A spring balancer on a robot pulls on the arm through a sliding rod. Two of these parts, one behind the other in the balancer's front cover, guide the rod.

- Rod: 80 mm, hardened and ground.
- Seat in the cover: 90 mm bore, from 3 to 92 mm in front of the cover's flange face.
- Grease enters the seat through a 5 mm hole 49.5 mm from that face and must reach both parts.
- Stroke 154 mm, up to 0.16 m/s, many times an hour.
- Side load on one part: take 6 kN.
- A wiper in front keeps out most dust; grease is renewed at service.
- Needed: 800 a year.

The rod slides slowly under a side load with grease at hand, which suits plain phosphor bronze against a hardened rod. Each bush is 38 mm long. Two of them leave 13 mm free in the 89 mm seat, and the grease hole opens into that gap, so it feeds both. The pressure is 6,000 / (80 x 38) = 2 MPa.

The outside is turned to 90.06 mm, a press fit of 0.06 mm, so nothing else has to hold the bush. Pressing closes the bore by about as much. It is therefore made 80.18 mm and ends near 80.12 mm, which leaves 0.12 mm for the grease film.

The wall is just under 5 mm. Both ends have 0.5 mm bevels inside and out, which lead the bush into its seat and the rod into the bush. Turning from bronze tube wastes little metal.

The model, in build123d:

```python
"""Guide bush."""

import math
from collections import namedtuple
from build123d import *

Ring = namedtuple("Ring", "bore d width")


def polar(radius, angle, at=(0, 0)):
    return at[0] + radius * math.cos(math.radians(angle)), at[1] + radius * math.sin(math.radians(angle))


PRESS = 0.03
LEAD_IN = 1
PITCH = {3: 0.5, 4: 0.7, 5: 0.8, 6: 1, 8: 1.25, 10: 1.5, 12: 1.75, 14: 1.5, 16: 2, 20: 2.5, 24: 3, 27: 2}  # coarse, but for M14 and M27
DRILL_POINT = 118
ROD_D = 80
GUIDE_BUSH = Ring(ROD_D + 0.18, 90, 38)
CUT = Mode.SUBTRACT


def spot(way, level, at=(0, 0)):
    u, v = at
    return Vector({"x": (level, u, v), "y": (u, level, v), "z": (u, v, level)}[way[-1]])


def toward(way):
    return spot(way, -1 if way[0] == "-" else 1)


def stand(way, level, at=(0, 0), angle=0):
    """The place of a piece whose z points that way, and whose x lies at that angle across it."""
    return Plane(spot(way, level, at), spot(way, 0, polar(1, angle)), toward(way)).location


def shape(points, corner=0):
    with BuildSketch(mode=Mode.PRIVATE) as sketch:
        area = sum(a[0] * b[1] - a[1] * b[0] for a, b in zip(points, (*points[1:], points[0])))
        Polygon(*(points if area > 0 else points[::-1]), align=None)
        if corner:
            fillet(sketch.vertices(), corner)
    return sketch.sketch


def turned(profile, axis="z", at=(0, 0), mode=Mode.ADD):
    """Revolves a profile of (radius, level) about an axis."""
    place = stand("+" + axis, 0, at)
    return revolve(place * (Plane.XZ * shape(profile)), Axis(place.position, toward("+" + axis)), mode=mode)


def stepped(*steps, edge=LEAD_IN, bore=False):
    """One side of a turned profile from (diameter, from, to) steps, with a lead-in on each outer corner."""
    sign, points = -1 if bore else 1, []
    for k, (d, start, end) in enumerate(steps):
        r = d / 2
        before = sign * (d - steps[k - 1][0]) / 2 if k else math.inf
        after = sign * (d - steps[k + 1][0]) / 2 if k + 1 < len(steps) else math.inf
        points += [(r - sign * edge, start), (r, start + edge)] if before > edge else [(r, start)]
        points += [(r, end - edge), (r - sign * edge, end)] if after > edge else [(r, end)]
    return tuple(points)


def closed(outside, inside=()):
    return (*outside, *(inside[::-1] or ((0, outside[-1][1]), (0, outside[0][1]))))


def ring_profile(bore, d, width, edge=0.5):
    return stepped((d, 0, width), edge=edge), stepped((bore, 0, width), edge=edge, bore=True)


def pilot_drill(holes):
    """The diameter and full depth of the drill that opens a hole."""
    if holes.kind.startswith("tap"):
        return round(holes.d - PITCH[holes.d] + 0.01, 1), holes.depth + 3 * PITCH[holes.d] * (holes.kind == "tap")
    if holes.kind.startswith("ream"):
        return round(holes.d) - (0.5 if holes.d > 13 else 0.3), holes.depth
    return holes.d, holes.depth


def drill(*sets):
    """Drilled, counterbored, reamed and tapped holes; blind ones end in the drill's point."""
    for holes in sets:
        r, (core, deep) = holes.d / 2, pilot_drill(holes)
        mouth = [(holes.sink[0] / 2, 0), (holes.sink[0] / 2, -holes.sink[1]), (r, -holes.sink[1])] if holes.sink else [(r, 0)]
        point = core / 2 / math.tan(math.radians(DRILL_POINT / 2))
        floor = [(core / 2, -holes.depth), (core / 2, -deep), (0, -deep - point)] if deep > holes.depth else [(core / 2, -deep), (0, -deep - point)] if holes.kind == "ream" else [(0, -deep)]
        tool = turned(((0, 0), *mouth, (r, -holes.depth), *floor), mode=Mode.PRIVATE)
        add([holes.frame * stand(holes.way, holes.level, at) * tool for at in holes.points], mode=CUT)


def lathe_piece(profile, *holes):
    with BuildPart() as piece:
        turned(closed(*profile))
        drill(*holes)
    return piece.part


GUIDE_BUSH_PROFILE = ring_profile(GUIDE_BUSH.bore, GUIDE_BUSH.d + 2 * PRESS, GUIDE_BUSH.width)

result = lathe_piece(GUIDE_BUSH_PROFILE)
```
